A pool robot lifted out of the water holds about ten litres. Two of these valves in its floor must let that out within 15 s, and stay shut while the pump sucks from inside.

Take the centre of one valve's field as the datum, on the floor's underside. The floor is 2.5 mm thick, with a 0.5 mm mesh glued on top. It has windows of 9 × 14 mm in two columns, 17 mm apart, and ten rows at 18 mm. Between the columns are five 5 mm holes, 36 mm apart, which also pass through the mesh. Neighbours below the floor leave room from 18 mm on one side to 21 mm on the other.

While the robot drains in air, the water above the valve is some 60 mm deep on average. It works in chlorinated, sandy water. Fitting is by hand, without tools. 40,000 a year.

The water's own weight has to open it: 60 mm is only 600 Pa. A hinged plate would jam with sand, so I use a strip of EPDM that bends. EPDM stands up to chlorine.

The strip is 32 × 184 mm, which laps the windows by 3 mm at the sides and 4 at the ends. Its wings are 1 mm thick and free from 4 mm off the centre line. With a modulus of about 4 MPa, 600 Pa on the windows lifts their edges by 1.5 to 2 mm. Along both edges that gives some 600 mm² to run out through. Suction pulls the same wings flat against the floor. The draining time is to be tested.

The middle is 2 mm thick, so it stays put. Five stems of 4.9 mm pass through floor and mesh, and their 6.3 mm barbs catch on top after 3 mm. The barbs are soft enough to strip out of the mould.

CAD program (build123d, mm):

```python
"""Drain flap."""

from functools import cache
from build123d import *

WALL = 2.5
DRAIN_W = 32
DRAIN_L = 184
DRAIN_STEM = 5
DRAIN_STEMS = 5
DRAIN_PITCH = (17, 18)
MESH_T = 0.5


def polygon(plane, *points):
    with BuildSketch(plane) as sketch:
        Polygon(*points, align=None)
    return sketch.sketch


def drain_stems():
    return GridLocations(1, 2 * DRAIN_PITCH[1], 1, DRAIN_STEMS)


@cache
def make_drain_flap():
    """A rubber strip under the floor, on barbed stems: suction shuts its wings, the water's weight opens them"""
    half, stem, grip = DRAIN_W / 2, DRAIN_STEM / 2 - 0.05, WALL + MESH_T
    with BuildPart() as barb:
        revolve(polygon(Plane.XZ, (0, 0), (stem, 0), (stem, grip), (stem + 0.7, grip + 0.1), (stem + 0.7, grip + 0.8), (1.5, grip + 4.5), (0, grip + 4.5)), Axis.Z)
    with BuildPart() as flap:
        extrude(polygon(Plane.XZ, (-half, 0), (-half, -1), (-4, -1), (-3, -2), (3, -2), (4, -1), (half, -1), (half, 0)), amount=DRAIN_L / 2, both=True)
        with drain_stems():
            add(barb.part)
    return flap.part


result = make_drain_flap()
```
